Under the roof of a robot arm's plastic cover something must hold the end of a cable conduit on the elbow's axis, so that the cover itself carries no load. Measured from that axis, x to the rear: the conduit's fitting has an M36 thread and a lock nut, a signal lamp with an M22 thread stands at x = -53, two legs come up from below with M4 screws at (-56, ±35) and (-4, ±35), and the roof, flat for 50 mm to either side, is screwed down by M4 at (-69, ±20) and (40, ±20). In fast swings the conduit pulls sideways with about 25 N, 100 mm above; 1,500 a year, indoors.

Everything here meets one flat level, so a flat plate does the job: steel, 5 mm thick, laser-cut, tapped in a jig and zinc plated. At that thickness eight M4 threads go straight into it, and both roof and legs are fastened without loose nuts inside the cover.

The conduit bends it with 25 x 100 = 2500 N mm. The weakest section runs through the fitting's hole and the two leg threads beside it, where 92 - 36 - 8 = 48 mm of width are left, with a section modulus of 48 x 5² / 6 = 200 mm³, so the stress is 12.5 MPa. Stiffness and thread length decide the thickness.

The outline runs from 77 mm in front of the axis to 48 behind it and is 92 wide, inside the flat roof. Toward the rear it narrows to 52, just enough for the last two roof screws. The holes are 36.5 mm for the fitting and 22.4 for the lamp, so both drop in and are clamped by their nuts.

CAD program (CadQuery, mm):

```python
"""Conduit plate."""

import cadquery as cq

PLATE = 5
FITTING_THREAD = 36
LAMP_X = -53
LAMP_THREAD = 22
ROOF_SCREWS = [(x, s * 20) for x in (-69, 40) for s in (-1, 1)]
LEG_X = (-70, 10)
LEG_Y = 50
LEG_SCREW_X = (-56, -4)
LEG_HEAD_Y = 35


def both_sides(half):
    """Corners of a whole outline from those on one side of the u axis."""
    return [*half, *[(u, -v) for u, v in reversed(half) if v]]


LEG_HEAD_SCREWS = [(x, s * LEG_HEAD_Y) for x in LEG_SCREW_X for s in (-1, 1)]

plate = (
    cq.Workplane("XY")
    .polyline(both_sides([(ROOF_SCREWS[0][0] - 8, LEG_Y - 4), (LEG_X[1], LEG_Y - 4), (ROOF_SCREWS[-1][0] + 8, 26)]))
    .close()
    .extrude(PLATE)
)
plate = plate.edges("|Z").filter(lambda e: abs(e.Center().x - LEG_X[1]) < 0.1).fillet(10)
plate = plate.edges("|Z and <X").fillet(4)
plate = plate.edges("|Z and >X").fillet(6)

plate = (
    plate.faces(">Z")
    .workplane(origin=(0, 0, 0))
    .pushPoints([(0, 0)])
    .hole(FITTING_THREAD + 0.5)
    .pushPoints([(LAMP_X, 0)])
    .hole(LAMP_THREAD + 0.4)
    .pushPoints([*ROOF_SCREWS, *LEG_HEAD_SCREWS])
    .hole(4)
)

result = plate
```
